Please design the deck of a small quadcopter. It lies on four arms, which a second plate clamps from below, and carries the electronics.

Datum: centreline x = 0, y toward the tail. All places are mirrored in x.
- Press nuts for M3 arm screws, in 4.2 mm holes: (5.2, -37.2), (20.9, -1.8), (8.6, -17.6)
- M3 standoffs, 5 mm across, on top: (12.5, -45), (9.5, 44), (12.2, 66)
- Countersunk M3 board screws from below: (10, -27), (10, -7). The arms reach partly under their heads.
- M2 transmitter screws from below: (10, 15), (10, 35)

The rear arms run outward and aft through their two nuts, 52 degrees from sideways. Each rotor lifts with 16 N, the rear ones 100 mm beyond the outer nut. The battery presses down with 20 N through the standoffs.

It flies outdoors and crashes. We can't cut carbon sheet. 12,000 a year.

The plate has to hold the arms down and keep every screw place true. I use G10 glass laminate, drilled, countersunk and routed from sheet: it is stiff, and a flat outline needs no tool of its own.

The board screws settle the thickness. Their heads must lie flush because the arms reach under them, and a 6.8 mm countersink is 1.8 mm deep. In 3 mm that leaves 1.2 mm of straight hole; in 2 mm it would leave almost nothing.

Ears reach out to x ±29 along the rear arms, past the outer nuts. The arms then bear on the plate's edge 92.6 mm from the rotor, which shortens their free length. Behind them the plate narrows to a 34 mm tail, with 3.2 mm of laminate outside the last standoff holes. Two windows on the centreline take out material between the screw rows. All outline corners are rounded to 1.5 mm.

The part in build123d (millimetres):

```python
"""Main plate."""

import math
from build123d import *

FRONT_X, FRONT_Y, FRONT_SWEEP = 94.5, -59.5, -14
REAR_X, REAR_Y, REAR_SWEEP = 82.5, 77, 52
FRONT, REAR = (FRONT_X, FRONT_Y, FRONT_SWEEP), (REAR_X, REAR_Y, REAR_SWEEP)
PLATE_T = 3
CORNER_R = 1.5
M2_CLEAR = 2.2
M3_CLEAR = 3.2
CLINCH_HOLE, CSK_D = 4.2, 6.8
FRONT_POST = (12.5, -45)
MID_POST = (9.5, 44)
TAIL_POST = (12.2, 66)
FRONT_BOLTS, REAR_BOLTS = [-92], [-100, -120]
MAIN_TAIL = [(17, 38), (17, 71), (13, 74.5), (0, 74.5)]
MAIN_HALF = [(0, -45), (5, -45), (8, -49.5), (20, -49.5), (22.5, -34), (19, -29), (19, -13), (29.5, 0), (21, 8.5), (18.5, 14), (18.5, 32)] + MAIN_TAIL
MAIN_WINDOWS = [[(0, -13), (4, -13), (4, -3), (8, 2), (8, 7), (0, 7)], [(0, 14), (3, 14), (7, 21), (7, 29), (3, 36), (0, 36)]]
STACK_Y = -17
STACK_PITCH = 20
VTX_Y = 25
VTX_PITCH = 20
UP = (Align.CENTER, Align.CENTER, Align.MIN)


def corners(points):
    """The points at which an outline really turns."""
    points = [p for p, q in zip(points, points[1:] + points[:1]) if p != q]
    turn = lambda a, b, c: (b[0] - a[0]) * (c[1] - b[1]) - (b[1] - a[1]) * (c[0] - b[0])
    return [b for a, b, c in zip(points[-1:] + points, points, points[1:] + points[:1]) if abs(turn(a, b, c)) > 1e-6]


def anticlockwise(points):
    area = sum(a[0] * b[1] - b[0] * a[1] for a, b in zip(points, points[1:] + points[:1]))
    return points if area > 0 else points[::-1]


def both_sides(half):
    """An outline from its +x half."""
    return anticlockwise(corners(half + [(-x, y) for x, y in reversed(half)]))


def pair(*points):
    return [(side * x, y) for x, y in points for side in (1, -1)]


def square(pitch, y):
    return pair((pitch / 2, y - pitch / 2), (pitch / 2, y + pitch / 2))


def on_arm(arm, u, v=0, side=1):
    """x, y of a point that is given along and across an arm."""
    x, y, sweep = arm
    c, s = math.cos(math.radians(sweep)), math.sin(math.radians(sweep))
    return side * (x + u * c - v * s), y + u * s + v * c


def outline(points, radius=0):
    face = Face(Wire.make_polygon(anticlockwise(points)))
    return face.fillet_2d(radius, face.vertices()) if radius else face


CLINCH_NUTS = [on_arm(arm, u, 0, side) for arm, bolts in ((FRONT, FRONT_BOLTS), (REAR, REAR_BOLTS)) for u in bolts for side in (1, -1)]
STACK_HOLES, VTX_HOLES = square(STACK_PITCH, STACK_Y), square(VTX_PITCH, VTX_Y)

with BuildPart() as plate:
    with BuildSketch():
        add(outline(both_sides(MAIN_HALF), CORNER_R))
        for window in MAIN_WINDOWS:
            add(outline(both_sides(window), CORNER_R), mode=Mode.SUBTRACT)
        for places, d in ((pair(FRONT_POST, MID_POST, TAIL_POST) + STACK_HOLES, M3_CLEAR), (CLINCH_NUTS, CLINCH_HOLE), (VTX_HOLES, M2_CLEAR)):
            with Locations(*places):
                Circle(d / 2, mode=Mode.SUBTRACT)
    extrude(amount=PLATE_T)
    with Locations(*STACK_HOLES):  # the stack screws lie flush under the plate
        Cone(CSK_D / 2, M3_CLEAR / 2, (CSK_D - M3_CLEAR) / 2, align=UP, mode=Mode.SUBTRACT)

result = plate.part
```
